We need the front shell of a toy spider, with fangs, cheeks and eight glowing eyes. Datum in mm: x from the centre line, y toward the tail (the face looks to -y), z up from the ground.

The eyes are one moulding that comes in from behind. Its plate's front is at y -30.6. The stems point forward: 4.6 dia at x ±4.4, z 19.4; 2.9 dia at (±9.6,19.4), (±13.2,21.2) and (±12.9,17.2) in x, z. Distances between stems and their openings scatter by ±0.17.

Screws, 1.7 mm with 3.2 heads, come up through the base at (±18.2,-22), where cups accept 3.8 posts down to z 4.6. One more goes down into a 3.8 post at (0,-10.6), top z 29.5. The waist's deck, z 26.2, begins at y -17.5. Drive housings inside reach y -24.6 and z 24.3.

Knocks only, indoors. 200,000 a year.

Eight round stems must enter eight holes at once, and that decides the fits. The two large eyes centre the piece in 4.8 mm holes, with 0.2 mm of room, and are glued there. The six small ones pass clear through 3.2 mm holes with 0.3 mm. Both are over the 0.17 mm scatter.

The shell is ABS, moulded, with a wall of about 1 mm and an open underside and back that let it drop over the drive housings and the deck. The eye holes lie across the mould's opening, so one slide pulls all eight pins forward.

The beads of the ribbed hoses and the studs stand on drafted feet, so they leave the mould upward with the rest. The fangs and cheeks are hollow, to avoid thick lumps.

Two inner posts take the lower screws. The upper screw sits in a boss at the nape: its seat is at z 30.6 and the boss ends at 33.4, so the head is sunk.

The model, in build123d:

```python
"""Head."""

import functools
import math
from build123d import *

WALL = 1.0
SIDES = (1, -1)  # left, right
PILOT_D, CLEAR_D, BOSS_D, HEAD_ROOM_D = 1.35, 1.9, 3.8, 3.7
CUP_TOP_Z = 4.6
DECK_Z = 26.2
SKULL = (-18.0, 3.0, 32.0, (24.0, 3.0), (23.5, 2.8), (15.5, 2.9))
SHELL_BOSS_D = 6.2
BOSS_FOOT_Z = 29.5
BOSS_SEAT_Z = 30.6
HEAD_Z, HEAD_BACK_Y = 4.0, -18.0
HEAD_BOSS_Y, HEAD_BOSS_Z = -10.6, 33.4
EYES = [(4.4, 19.4, 4.7), (9.6, 19.4, 3.0), (13.2, 21.2, 3.0), (12.9, 17.2, 3.0)]  # x, z, nominal diameter, 0.1 over the stem's
LARGE_EYE_ROOM, SMALL_EYE_ROOM = 0.1, 0.2  # of a hole over its eye's nominal diameter: the large pair centres the cluster, the small ones pass clear
GILLS = ((0.16, 0.46), (0.37, 0.58), (0.58, 0.7), (0.79, 0.82))  # place along the cheek, height up it
GILL_PANEL, GILL_SILL, GILL_FRAME = [(15, -50), (40, -50), (40, -28.6), (21, -21), (15, -21)], 7.0, 0.8
FANG_RIVET = (8.8, -42, 13.7)
CHEEK_LOW = [(14, -37.5), (21.8, -36.2), (32.4, -24.4), (33.6, -21.6), (33.6, -16)]
CHEEK_HIGH, CHEEK_TOP = [(10, -24), (15, -25), (23.6, -20.6), (24.8, -18.6), (24.8, -14)], 24.5
COLLAR = [(18.4, -32, 12.6), (20.2, -27, 17.6), (21.8, -21.5, 22.4), (22, -15.8, 26.6), (18.6, -11, 28.4), (12, -8.8, 28.6), (5, -9.8, 28.6)]
COLLAR_SEAMS = (0.4, 0.52, 0.64)
WRINKLES = [[(1.6, -36.6), (2.4, -36.4), (3.2, -31), (2.6, -31)], [(9.5, -35.6), (10, -36), (15, -32.4), (14.8, -32)], [(16, -30.4), (16.6, -30.6), (19.4, -24), (18.9, -24)]]
CROWN_PLATE = [(0, -24.5), (3, -24.5), (6, -30.3), (5.8, -33.3), (7.3, -35), (12, -31.8), (14.2, -30.8), (17.3, -23.5), (13.5, -16.3), (8.6, -13.2), (4, -16), (0, -20.8)]
NAPE_PLATE = [(0, -22), (15, -20.5), (26, -14), (26, 0), (0, 0)]
NAPE_STEP, CROWN_STUDS = [(13, -20.4), (19.4, -19.4), (21, -15), (13, -15)], [(7.2, -34.2), (11.6, -31.2)]
CROWN_HOSE = [(11.3, -22), (14.6, -23.6), (13.6, -27), (10.6, -29.8), (8.6, -32.8)]
FANG_HOSE = [(17.6, -43.2, 10.4), (18.9, -39.8, 12.8), (19.2, -36.6, 14.6), (18.7, -33.6, 15.6)]
FANG = [(4.8, -56.2), (6.4, -56.2), (15.4, -52), (16.2, -49.8), (18.2, -48.6), (20.4, -48.4), (22.2, -39), (21.5, -32), (5.2, -36), (5.2, -46)]
FANG_FACE, FANG_TOP = ((8.5, -40.3, 15), (0.33, -0.66, 1)), 15.2  # a point on the sloping face, its normal
FANG_PLATE = [(5.7, -55.6), (15, -52.3), (15.8, -49.6), (18, -48.2), (20, -48), (21.6, -39.4), (17, -36.2), (14.2, -37.8), (13.8, -39.5), (11.4, -40.6), (9.4, -39.4), (6.6, -40.2), (5.7, -42.3)]
PALP = [(3.5, 3.1, 8.6), (7.5, 2.9, 7.8), (10.5, 2.5, 6.0), (12.6, 1.9, 3.9), (13.8, 1.0, 1.8)]  # z, half width, half length
PALP_CORE = [(3, 1.8, 6.8), (7.5, 1.6, 6), (11, 1.0, 3.6)]
HEAD_POSTS = [(18.2, -22), (-18.2, -22)]


def sin(degrees):
    return math.sin(math.radians(degrees))


def cos(degrees):
    return math.cos(math.radians(degrees))


def both(half):
    """A whole outline from its left half."""
    return [*half, *[(-x, y) for x, y in reversed(half) if x]]


def flipped(points, side):
    return [(side * p[0], *p[1:]) for p in points]


def inset(points, by):
    """A polygon with every edge moved inward."""
    turn = math.copysign(1, sum(a[0] * b[1] - a[1] * b[0] for a, b in zip(points, points[1:] + points[:1])))
    out = []
    for a, b, c in zip(points[-1:] + points[:-1], points, points[1:] + points[:1]):
        u, v = (Vector(b) - Vector(a)).normalized(), (Vector(c) - Vector(b)).normalized()
        step = Vector(-u.Y - v.Y, u.X + v.X) * (turn * by / (1 + u.dot(v)))
        out.append((b[0] + step.X, b[1] + step.Y))
    return out


def tapered(low, z0, high, z1):
    return Solid.make_loft([Wire.make_polygon([(x, y, z) for x, y in points]) for points, z in ((low, z0), (high, z1))], ruled=True)


def prism(points, z0, z1, draft=0):
    """An upright prism on the polygon at z0, which narrows toward z1 by the draft."""
    if draft:
        return tapered(points, z0, inset(points, abs(z1 - z0) * math.tan(math.radians(draft))), z1)
    return Solid.extrude(Face(Wire.make_polygon([(x, y, z0) for x, y in points])), (0, 0, z1 - z0))


def rectangle(x0, x1, y0, y1):
    return [(x0, y0), (x1, y0), (x1, y1), (x0, y1)]


def slab(x0, x1, y0, y1, z0, z1):
    return prism(rectangle(x0, x1, y0, y1), z0, z1)


def rod(start, way, length, d, end_d=None):
    plane = Plane(start, z_dir=way)
    return Solid.make_cone(d / 2, end_d / 2, length, plane) if end_d else Solid.make_cylinder(d / 2, length, plane)


def post(x, y, root, tip, d, draft=0.8):
    """A drafted post or core pin along z, sized at its tip."""
    length = abs(tip - root)
    return rod((x, y, tip), (0, 0, root - tip), length, d, d + 2 * length * math.tan(math.radians(draft)) if draft else None)


def bore(x, y, z0, z1, d):
    return post(x, y, z0, z1, d, 0)


def lead_in(at, way, d, size=0.3):
    """The chamfer at the mouth of a hole that runs from at along way."""
    return rod(Vector(at) - Vector(way) * 0.1, way, size + 0.2, d + 2 * size + 0.2, d - 0.2)


def pilot(x, y, mouth, way, depth=5.6):
    return [post(x, y, mouth - way * 0.1, mouth + way * depth, PILOT_D - 0.07, 0.7), lead_in((x, y, mouth), (0, 0, way), PILOT_D, 0.2)]


def bead(at, r, depth, turn=0):
    """A ball with a drafted foot under it, so that it leaves the mould upward."""
    rim, foot = (r * cos(8), 0, r * sin(8)), (r * cos(8) + depth * math.tan(math.radians(8)), 0, r * sin(8) - depth)
    corners = [rim, foot, (0, 0, foot[2]), (0, 0, r)]
    edges = [Edge.make_three_point_arc((0, 0, r), (r * cos(50), 0, r * sin(50)), rim), *(Edge.make_line(a, b) for a, b in zip(corners, corners[1:]))]
    return Solid.revolve(Face(Wire(edges)), 360, Axis.Z).moved(Location(at, (0, 0, turn)))


def hose(path, r, ribs, depth):
    """A ribbed hose: a row of beads along a curve."""
    curve = Edge.make_spline([Vector(p) for p in path])
    steps = [k / (ribs - 1) for k in range(ribs)]
    return [bead(curve @ t, r, depth + t, math.degrees(math.atan2((curve % t).Y, (curve % t).X)) + 90) for t in steps]


def arch(centre, across, up, half, rise, drop, draft=2):
    """A round-topped outline whose sides spread by the draft down to drop below its centre."""
    centre, across, up = Vector(centre), Vector(across), Vector(up)
    spread = math.tan(math.radians(draft))
    top = [centre + across * (half * cos(a)) + up * (rise * sin(a)) for a in range(0, 181, 30)]
    feet = [centre + across * (s * (half + drop * spread)) - up * drop for s in (-1, 1)]
    crown = Edge.make_spline(top, [up - across * spread, -up - across * spread], parameters=[k * (half + rise) * math.pi / 12 for k in range(7)], scale=False)
    return Wire([crown, Edge.make_line(top[-1], feet[0]), Edge.make_line(*feet), Edge.make_line(feet[1], top[0])])


def ridge(path, half, rise, drop, steps=tuple(k / 11 for k in range(12))):
    """A rounded ridge along a curve, or along part of it."""
    curve = Edge.make_spline([Vector(p) for p in path])
    return Solid.make_loft([arch(curve @ t, Vector((curve % t).Y, -(curve % t).X).normalized(), (0, 0, 1), half, rise, drop, 4) for t in steps])


def dome_plan(sizes, z, deep=0):
    """Half width, front and rear of a dome at a height, deep under its skin."""
    crown_y, z0, top, *reaches = sizes
    h = (z - z0) / (top - deep - z0)
    half, front, rear = ((reach - deep) * (1 - h ** n) ** (1 / n) for reach, n in reaches)
    return half, crown_y - front, crown_y + rear


def dome_z(sizes, x, y, deep=0):
    """The height of a dome over a point."""
    low, high = sizes[1], sizes[2] - deep
    for _ in range(30):
        z = (low + high) / 2
        half, front, rear = dome_plan(sizes, z, deep)
        low, high = (z, high) if math.hypot(x / half, (2 * y - front - rear) / (rear - front)) < 1 else (low, z)
    return z


@functools.cache
def dome(sizes, deep=0):
    """A dome lofted through its plans, from about 5 over its widest line, with a nearly upright foot below."""
    z0, top = sizes[1], sizes[2] - deep
    plans = []
    for h in (0.17, 0.33, 0.49, 0.63, 0.75, 0.85, 0.92, 0.965, 0.988, 0.998):
        z = z0 + h * (top - z0)
        plans.append((z, *dome_plan(sizes, z, deep)))
    z, half, front, rear = plans[0]
    plans.insert(0, (z - 6, half + 0.3, front - 0.3, rear + 0.3))
    rings = [[Vector(half * sin(a), (front + rear) / 2 + (rear - front) / 2 * cos(a), z) for a in range(10, 370, 30)] for z, half, front, rear in plans]
    return Solid.make_loft([Wire([Edge.make_spline(ring, periodic=True, parameters=list(range(13)))]) for ring in rings])


def relief(sizes, outline, height, draft=0):
    """An armour plate that stands proud of a dome."""
    return dome(sizes, -height) & prism(outline, sizes[1] + 4, sizes[2] + 3, draft)


def across(profile, x0=-70, x1=70):
    """A prism along x on a polygon of (y, z)."""
    return Solid.extrude(Face(Wire.make_polygon([(x0, y, z) for y, z in profile])), (x1 - x0, 0, 0))


def turned(profile):
    """A body of revolution about z on a polygon of (radius, z)."""
    return Solid.revolve(Face(Wire.make_polygon([(r, 0, z) for r, z in profile])), 360, Axis.Z)


def pair(shapes):
    """Left-hand shapes and their mirror images."""
    return [*shapes, *(shape.mirror(Plane.YZ) for shape in shapes)]


def hanging_post(x, y, root, tip=CUP_TOP_Z):
    """A post that takes a screw from below."""
    return post(x, y, root, tip, BOSS_D).cut(*pilot(x, y, tip, 1), lead_out((x, y, tip), (0, 0, 1), BOSS_D))


def lead_out(at, way, d, size=0.3):
    """What a chamfer takes off the end of a pin that runs from at along way."""
    ring = turned([(d / 2 - size - 0.1, -0.1), (d / 2 + 0.3, -0.1), (d / 2 + 0.3, size + 0.3)])
    return ring.moved(Location(Plane(at, z_dir=way)))


def shell_boss(x, y, root, top):
    boss = post(x, y, root, top, SHELL_BOSS_D, 1.5)
    return boss.fillet(0.9, [boss.edges().sort_by(Axis.Z)[-1]])


def shell_boss_hole(x, y):
    return [post(x, y, 37, BOSS_SEAT_Z, HEAD_ROOM_D), bore(x, y, BOSS_FOOT_Z - 0.5, BOSS_SEAT_Z + 0.5, CLEAR_D)]


def shell_boss_socket(x, y):
    return post(x, y, 22, BOSS_FOOT_Z, BOSS_D + 0.2)


def cheeks(deep=0):
    return tapered(inset(both(CHEEK_LOW), deep * 1.15), HEAD_Z - 0.5 - deep / 10, inset(both(CHEEK_HIGH), deep * 1.15), CHEEK_TOP - deep)


def gill(u, top):
    """A rib up the left cheek, whose lower end drops straight into it; u runs from front to rear."""
    low, high = (Vector(*edge[1], z) * (1 - u) + Vector(*edge[2], z) * u for edge, z in ((CHEEK_LOW, HEAD_Z - 0.5), (CHEEK_HIGH, CHEEK_TOP)))
    out = Vector(cos(42), -sin(42))
    return Solid.make_loft([arch(low + (high - low) * v + out * (proud - 1.1), (-out.Y, out.X, 0), out, 1.1, 1.1, 1.5) for v, proud in ((0.08, -0.2), (0.24, 0.9), (top, 0.9))], ruled=True)


def gill_frame():
    """The raised sill and rear border of the left cheek's ribbed panel."""
    border = cheeks(-GILL_FRAME) & prism([(21.4, -40), (40, -40), (40, -15), (23.4, -15), (23.4, -24)], HEAD_Z - 1, CHEEK_TOP - 1.5)
    return border.cut(prism(GILL_PANEL, GILL_SILL, 30))


def fang_scoop(deep):
    return Solid.make_loft([Wire.make_circle(r + 1.3 * deep, Plane((0.5, y, z))) for y, z, r in ((-49.5, 2, 3.5), (-54, 18, 14))], ruled=True)


def fang(deep=0):
    """The left fang: a blade that slopes down to its point, scooped along its inner edge."""
    face = Plane(FANG_FACE[0], z_dir=FANG_FACE[1]).offset(-deep)
    blade = prism(inset(FANG[1:], deep) if deep else FANG, HEAD_Z - 1 - deep, FANG_TOP - deep, 2).split(face, Keep.BOTTOM)
    return blade.cut(fang_scoop(deep))


def fang_plate():
    """The armour on the left fang's face, with a peak over the rivet and another under the hose."""
    face = Plane(FANG_FACE[0], z_dir=FANG_FACE[1])
    return prism(FANG_PLATE, HEAD_Z + 0.5, FANG_TOP + 3).split(face.offset(0.4), Keep.BOTTOM).split(face.offset(-0.8)).cut(fang_scoop(0.1))


def palp(rows):
    """The left bulge beside the mouth."""
    return Solid.make_loft([Wire([Edge.make_ellipse(half, long, Plane((3.6 + (z - 3) * 0.03, -44.2 + (z - 3) * 0.12, z)))]) for z, half, long in rows])


def eye_holes(y0=-30.5, length=12):
    return [rod((x, y0, z), (0, -1, 0), length, d + (LARGE_EYE_ROOM if d > 4 else SMALL_EYE_ROOM)) for x, z, d in EYES + flipped(EYES, -1)]


def head_skin():
    """The head's outside, before the eye holes."""
    collar_seams = [ridge(COLLAR, 3.55, 2, 7, (t, t + 0.015)) for t in COLLAR_SEAMS]
    studs = [bead((x, y, dome_z(SKULL, x, y, -0.8) - 0.9), 1.1, 2) for x, y in CROWN_STUDS]
    with BuildPart() as skin:
        add(dome(SKULL))
        add(relief(SKULL, both(NAPE_PLATE), 0.35) & slab(-30, 30, -40, 5, 22, 40), clean=False)
        add(relief(SKULL, both(CROWN_PLATE), 0.8), clean=False)
        add([relief(SKULL, flipped(wrinkle, side), 0.25) for wrinkle in WRINKLES for side in SIDES], clean=False)
        add(cheeks(), clean=False)
        add(pair([gill_frame()]), clean=False)
        add(pair([prism(NAPE_STEP, 22, 27.3, 3)]), clean=False)
        add(prism(both([(x, y) for x, y, _ in COLLAR[3:]]), 24, 27.6, 3), clean=False)
        add(shell_boss(0, HEAD_BOSS_Y, 26, HEAD_BOSS_Z), clean=False)
        add(pair([gill(u, top) for u, top in GILLS]), clean=False)
        for shapes in ([ridge(COLLAR, 3.3, 1.7, 7)], collar_seams, [fang()], [fang_plate()], [palp(PALP)], [bead(FANG_RIVET, 1.3, 2)], studs):
            add(pair(shapes), clean=False)
        add(pair(hose(FANG_HOSE, 1.7, 8, 2.4)), clean=False)
        add(pair(hose([(x, y, dome_z(SKULL, x, y, -0.8) + 0.1) for x, y in CROWN_HOSE], 1.6, 11, 3)), clean=False)
        add(shell_boss_hole(0, HEAD_BOSS_Y), mode=Mode.SUBTRACT, clean=False)
    return skin.part


def head_rooms():
    """Its hollow, and what it leaves open below and for the waist."""
    y = HEAD_BACK_Y
    opening = [(y - 8, -5), (30, -5), (30, DECK_Z), (y, DECK_Z), (y - 1.2, 9), (y - 2.4, 6), (y - 5.6, HEAD_Z - 0.3)]
    return [dome(SKULL, WALL), cheeks(WALL), *pair([fang(1.2 * WALL), palp(PALP_CORE)]), slab(-70, 70, -100, 30, -20, HEAD_Z), across(opening), shell_boss_socket(0, HEAD_BOSS_Y)]


def head_inside():
    """Screw posts, and the floor of the boss at the nape."""
    floor = post(0, HEAD_BOSS_Y, BOSS_SEAT_Z + 0.4, BOSS_FOOT_Z, SHELL_BOSS_D - 0.4).cut(*shell_boss_hole(0, HEAD_BOSS_Y))
    return [floor, *(hanging_post(x, y, 30) & dome(SKULL, WALL / 2) for x, y in HEAD_POSTS)]


skin = head_skin()
rooms = [*head_rooms(), eye_holes()]
inside = head_inside()

with BuildPart() as piece:
    add(skin, clean=False)
    for room in rooms:
        add(room, mode=Mode.SUBTRACT, clean=False)
    add(inside, clean=False)

result = piece.part
```
